One side of our heatsink's fin stack needs a closing fin, 100,000 a year. Nothing follows it except the duct wall, 4 mm from its inner face, and technicians grip the stack here.

Positions are from the middle of its foot on the base plate, u along the air, v up:

- The fin before it stands 2.45 mm away and bears on its folds. That fin sends through tongues 1.5 mm wide, to be bent over behind this fin's web: at the top at u = −38.5, 0 and 38.5, at the foot at u = ±27.
- Two 6 mm heat pipes pass through at (±31, 35) and heat the fin.
- A third 6 mm pipe, U-shaped, stands upright in the plane u = 0, with the axes of its legs at v = 0.5 and v = 35. It slides in from this side after the fins are joined.

The base plate runs 3 mm past the fin's inner face. The roof is at v = 61.2, and 106 mm is free along the air. Joining stays below 200 °C.

With no fin to follow, this one needs eyes but no tongues of its own. Five eyes, 1.6 mm wide, take the previous fin's tongues.

The top fold is cut back to a 1.3 mm lip, since it has no channel to close; it still stiffens the edge that a hand presses. The eyes cut right through this lip. The foot is 2.05 mm wide, stays on the plate and gives a soldering surface.

An upright slot 7 mm wide, open at the foot, lets the U-shaped pipe slide in with 0.5 mm a side. The other two pipes get 6.2 mm collars, 1 mm high, to hold solder. The fin is 103 mm long and 60 mm high, with its top corners rounded to 3 mm for the hand.

It is stamped from 0.4 mm aluminium 1050-H14 in a progressive die and nickel plated so that solder wets it.

The part in CadQuery (millimetres):

```python
"""End fin. Lies flat: x is u, y is v, and z runs from the inner face toward the duct wall."""

import cadquery as cq

pipe_d = 6
bore = pipe_d + 0.2  # of the collars, with room for solder
high_pitch, high_h = 31, 35
fin_t, fin_h, fin_pitch, fin_r = 0.4, 60, 2.45, 3
long_l = 103
fold_r = fin_t
fold = fold_r + fin_t
flange_w = fin_pitch + 0.1
end_w, lip_w = 2.05, 1.3  # the foot flange, and what is left of the end fin's top flange
slot_w, collar_h = 7, 1
solder_d, solder_h = 2.3, high_h + 5.3
vent_w, vent_at, sill = 3, 30, fin_h - 1
notch_w, notch_depth, notch_at = 2, 0.3, (9, fin_h - 9)  # where the fin hung on its strip
top_lock, foot_lock, eye_w, eye_l = 38.5, 27, 1.6, 1.6

# Foot, web and top flange
channel = (
    cq.Workplane("YZ")
    .moveTo(0, end_w)
    .lineTo(0, fold)
    .tangentArcPoint((fold, -fold))
    .lineTo(fin_h - fold, 0)
    .tangentArcPoint((fold, fold))
    .lineTo(fin_h, lip_w)
    .lineTo(fin_h - fin_t, lip_w)
    .lineTo(fin_h - fin_t, fold)
    .tangentArcPoint((-fold_r, -fold_r))
    .lineTo(fold, fin_t)
    .tangentArcPoint((-fold_r, fold_r))
    .lineTo(fin_t, end_w)
    .close()
    .extrude(long_l / 2, both=True)
)

# Outline, slots and solder holes
outline = (
    cq.Workplane("XY")
    .box(long_l, fin_h - fold, flange_w, centered=(True, False, False))
    .edges("|Z and >Y")
    .fillet(fin_r)  # the arc ends at the fold
    .pushPoints([(side * long_l / 2, y) for side in (-1, 1) for y in notch_at])
    .rect(2 * notch_depth, notch_w)
    .cutBlind(flange_w)
    .union(
        cq.Workplane("XY").box(
            long_l - 2 * fin_r, fin_h, flange_w, centered=(True, False, False)
        )
    )
    .pushPoints([(-vent_at, fin_h), (vent_at, fin_h)])
    .rect(vent_w, 2 * (fin_h - sill))
    .cutBlind(flange_w)
    .pushPoints([(0, 0)])
    .slot2D(2 * high_h + slot_w, slot_w, 90)
    .cutBlind(flange_w)
    .pushPoints([(side * high_pitch, solder_h) for side in (-1, 0, 1)])
    .circle(solder_d / 2)
    .cutBlind(flange_w)
)
fin = outline.intersect(channel)

# Collars round the upper pipe legs
legs = [(-high_pitch, high_h), (high_pitch, high_h)]
collars = (
    cq.Workplane("XY", origin=(0, 0, fin_t))
    .pushPoints(legs)
    .circle((bore + fin_t) / 2)
    .extrude(collar_h)
)
bores = cq.Workplane("XY").pushPoints(legs).circle(bore / 2).extrude(flange_w)
fin = fin.union(collars).cut(bores)

# Zip locks in both flanges; the foot's middle one is lost where the middle pipe passes
eyes = (
    cq.Workplane("XY")
    .pushPoints(
        [(x, fold / 2) for x in (-foot_lock, foot_lock)]
        + [(x, fin_h - fold / 2) for x in (-top_lock, 0, top_lock)]
    )
    .rect(eye_w, fold)
    .extrude(eye_l)
)
result = fin.cut(eyes)
```
